A toy quadcopter gears each small brushed motor down to its propeller. Design the wheel on the motor's shaft. Distances run from the motor's face along the shaft.

- Shaft: 1 mm, with a straight knurl 1.04 mm over its ridges; it ends at 5 mm.
- Mating gear: acetal, 51 teeth, module 0.3, 20 degrees, profile shift -0.4, thinned for 0.1 mm of backlash. Root radius 7.155 mm, face from 1.1 to 3.3 mm.
- Centre distance: 9.15 mm.
- Reduction: 5.1 to 1.
- Duty: 0.6 mN m steady, 0.9 at full throttle and 39,000 rpm, with no oil after assembly.
- Room: a 0.5 mm boss on the motor's face.
- 400,000 a year, at toy prices.

A 5.1 reduction against 51 teeth means 10 teeth. So few would be undercut at standard depth, so I shift the profile outward by 0.4, which matches the gear's -0.4 and keeps the centre distance. It also leaves 0.75 mm of material between bore and tooth root.

I shorten the tips to 0.85 of a module. The tip radius is then 1.875 mm and clears the gear's root by 9.15 - 7.155 - 1.875 = 0.12 mm.

The load is light: 0.9 / 1.5 = 0.6 N on a tooth. Moulded PA6 carries that, runs dry against acetal and costs far less than a cut brass pinion. The bore is 0.98 mm and presses on the 1.04 mm knurl. The face is 3.2 mm, wider than the gear's 2.2, so the full gear face stays in mesh if the pinion is pressed on slightly high or low.

The part in build123d (millimetres):

```python
"""Pinion. The motor's face lies at z = 15.3 and its shaft points down (-z), so the pinion sits 0.7 to 3.9 mm from the face."""

import math
from build123d import *

MODULE = 0.3
PINION_TEETH = 10
SHIFT = 0.4
PINION_BORE = 0.98
PINION_Z, PINION_FACE = 11.4, 3.2


def tan(angle):
    return math.tan(math.radians(angle))


def toothed(teeth, shift, thinning, addendum):
    """Involute teeth of 20 degrees, with one tooth on +x."""
    pitch = MODULE * teeth / 2
    base, root, tip = pitch * math.cos(math.radians(20)), pitch + MODULE * (shift - 1.25), pitch + MODULE * (shift + addendum)

    def flank(radius, tooth, side):
        pressure = math.acos(min(base / radius, 1))
        half = (MODULE * (math.pi / 2 + 2 * shift * tan(20)) - thinning) / (2 * pitch) + tan(20) - math.radians(20) - math.tan(pressure) + pressure
        angle = 2 * math.pi * tooth / teeth + side * half
        return radius * math.cos(angle), radius * math.sin(angle)

    start, edges = max(root, base), []
    for k in range(teeth):
        for side in (-1, 1):
            edges.append(Edge.make_three_point_arc(*(flank(r, k, side) for r in (start, (start + tip) / 2, tip))))
            if root < base:
                edges.append(Edge.make_line(flank(root, k, side), flank(base, k, side)))
        edges += [Edge.make_line(flank(tip, k, -1), flank(tip, k, 1)), Edge.make_line(flank(root, k, 1), flank(root, k + 1, -1))]
    return Face(Wire(edges))


with BuildPart() as pinion:
    with BuildSketch(Plane.XY.offset(PINION_Z)):
        add(toothed(PINION_TEETH, SHIFT, 0, 0.85))
        Circle(PINION_BORE / 2, mode=Mode.SUBTRACT)
    extrude(amount=PINION_FACE)

result = pinion.part
```
